Eight gas-operated valves a machine, 1,200 a year, switch water and nitrogen. This part closes the valve chamber, guides the stem and forms the cylinder for its piston.

Datum: the block's top. Valves stand 44 mm apart. Each has a bore 27 mm across and 12 mm deep, and two M4 threads at opposite corners, 16.5 mm off centre each way. On the bore's floor lies a diaphragm's rim, 2 mm thick, to be squeezed to 1.6. Its fold is 21 mm across, and needs room up to 4 mm below the datum.

The stem is 7.9 mm across, with its O-ring at 6 mm. The piston is 31.9 mm, its underside at 14 mm and its ring at 17.5. Both rise 3 mm. An M38 x 1.5 cap closes the top at 30 mm; its skirt comes down to 17.5.

Gas at up to 2.4 bar enters by an M5 fitting with a 10 mm stud, and lifts the piston. A leaking diaphragm must show outside.

Stem and piston are one piece, so their two bores must share an axis. Both are cut in one chucking, from PVDF rod, which a diaphragm leak does not harm.

A 26.9 mm spigot reaches 10.4 mm into the block and leaves 1.6 mm for the diaphragm's rim; its 21 mm hollow holds the fold. The stem runs in an 8 mm bore from 4 to 10.5 mm, long enough to keep its O-ring inside over the full 3 mm lift. Below that the bore opens to 10 mm, and a 2 mm weep hole leads any leak outside.

The 32 mm cylinder has its floor at 12 mm, 2 mm under the piston, where the pilot gas arrives through a 2 mm hole. At the thread's relief groove its wall is 1.9 mm: 0.24 x 16 / 1.9 = 2 MPa.

The flange is milled 42 mm square, which leaves 2 mm between neighbours. At 12 mm thick, it keeps the M4 screw heads 1.5 mm under the cap's skirt.

The part in CadQuery (millimetres):

```python
"""Valve bonnet. Guides the stem, and is the cylinder of its piston; z = 0 on the block. Its spigot clamps the diaphragm's rim, and a weep hole vents the diaphragm's dry side."""

import cadquery as cq

LONG_STUD = 10
PORT_DEPTH = LONG_STUD + 0.5
CHAMBER_D, BONNET_SEAT, BONNET_SHOULDER, BONNET_SCREWS, RELIEF = 19, 27, 12, [(-16.5, -16.5), (16.5, 16.5)], 2.3
BONNET_D = 57
BONNET_FLATS = 42
BONNET_H = 30
BONNET_PORT_Z = 7
BONNET_PORT_CORE = 12
CAP_THREAD = 38
STEM_D = 8
PISTON_D = 32
PISTON_Z = (14, 21)
WEEP_D, WEEP_Z, WEEP_BORE, WEEP_TOP, BONNET_ROOF = 2, 2.5, 10, 4, -4
DIAPHRAGM_Z = -12
DIAPHRAGM_SQUEEZED = 1.6
DIAPHRAGM_WALL = 1

spigot, body, neck, half = BONNET_SEAT / 2 - 0.05, BONNET_D / 2, CAP_THREAD / 2, BONNET_FLATS / 2
floor, shoulder = PISTON_Z[0] - 2, BONNET_SHOULDER
foot, hollow = DIAPHRAGM_Z + DIAPHRAGM_SQUEEZED, CHAMBER_D / 2 + DIAPHRAGM_WALL

# Turned body, with the thread relief above the shoulder
part = (
    cq.Workplane("XZ")
    .polyline([
        (hollow + 0.4, foot), (spigot - 0.3, foot), (spigot, foot + 0.3), (spigot, 0), (body, 0), (body, shoulder),
        (neck - 1.1, shoulder), (neck - 1.1, shoulder + RELIEF), (neck, shoulder + RELIEF),
        (neck, BONNET_H - 1), (neck - 1, BONNET_H),
        (PISTON_D / 2 + 0.5, BONNET_H), (PISTON_D / 2, BONNET_H - 1.5), (PISTON_D / 2, floor),
        (STEM_D / 2 + 0.5, floor), (STEM_D / 2, floor - 1.5),
        (STEM_D / 2, WEEP_TOP), (WEEP_BORE / 2, WEEP_TOP), (WEEP_BORE / 2, BONNET_ROOF),
        (hollow, BONNET_ROOF), (hollow, foot + 0.4),
    ])
    .close()
    .revolve(360, (0, 0), (0, 1))
)

# Flats
flats = cq.Workplane("XY", origin=(0, 0, foot)).rect(BONNET_FLATS, BONNET_FLATS).extrude(BONNET_H - foot)
part = part.intersect(flats)

# Screw holes
screws = cq.Workplane("XY").pushPoints(BONNET_SCREWS).circle(4.5 / 2).extrude(shoulder)
part = part.cut(screws)

# Port, with its core hole ending in the drill's point
port = (
    cq.Workplane("XZ", origin=(-half, 0, BONNET_PORT_Z))
    .polyline([
        (0, 0), (0, 5 / 2), (PORT_DEPTH, 5 / 2), (PORT_DEPTH, 4.2 / 2),
        (BONNET_PORT_CORE, 4.2 / 2), (BONNET_PORT_CORE + 0.3 * 4.2, 0),
    ])
    .close()
    .revolve(360, (0, 0), (1, 0))
)
part = part.cut(port)

# Passage from the piston's floor down to the port
passage = (
    cq.Workplane("XY", origin=(PORT_DEPTH + 1.2 - half, 0, floor))
    .circle(2 / 2)
    .extrude(BONNET_PORT_Z - floor)
)
part = part.cut(passage)

# Weep hole
weep = cq.Workplane("YZ", origin=(half, 0, WEEP_Z)).circle(WEEP_D / 2).extrude(-half)
part = part.cut(weep)

result = part
```
